A hanging workstation can be tied to the floor by a lanyard, so that it sways less in use. The lanyard hooks into lashing rings with an M8 thread 12 mm long, and this part is the anchorage behind each ring. It sits inside a hollow frame, against a 1.9 mm skin and between two 2.28 mm side plates that are 138.4 mm apart. The ring is on the middle line, where the skin already has a 9 mm wide slot. Allow for a pull of 500 N straight out of the skin. Thirty-two are needed a year, for a dry indoor hall.

The slotted skin cannot hold a thread or take the pull, so the load must go to the side plates. A bar across the frame does this: S235, 28 mm wide and 7.94 mm thick, with a 20 mm tab at each end that passes through the side plate and is welded there.

With 500 N at the middle of a 138 mm span, the bending moment is 17 N m. Beside the M8 hole 20 mm of width is left, a section modulus of 210 mm³, so the stress is 82 MPa against a yield of 235.

The thickness also makes the thread. After the skin, 10.1 mm of the ring's screw is left, so all 7.9 mm of the bar is engaged, about six turns. No nut is needed inside the closed frame. The bar is laser-cut, then tapped.

CAD program (CadQuery, mm):

```python
"""Ring pad."""

import cadquery as cq

SIDE = 2.28
THICK = 7.94
LOOP_W = 143
SKIN_W = LOOP_W - 2 * SIDE
TAB_L = 20
PAD_L = 28

length = PAD_L
thickness = THICK
places = [(0, 0)]
diameter = 8
tabs = (0,)

skin = cq.Workplane("XY").rect(SKIN_W, length).extrude(thickness)
tab = (
    cq.Workplane("XY")
    .pushPoints([(0, y) for y in tabs])
    .rect(LOOP_W, TAB_L)
    .extrude(thickness)
)
bores = cq.Workplane("XY").pushPoints(places).circle(diameter / 2).extrude(thickness)

result = skin.union(tab).cut(bores)
```
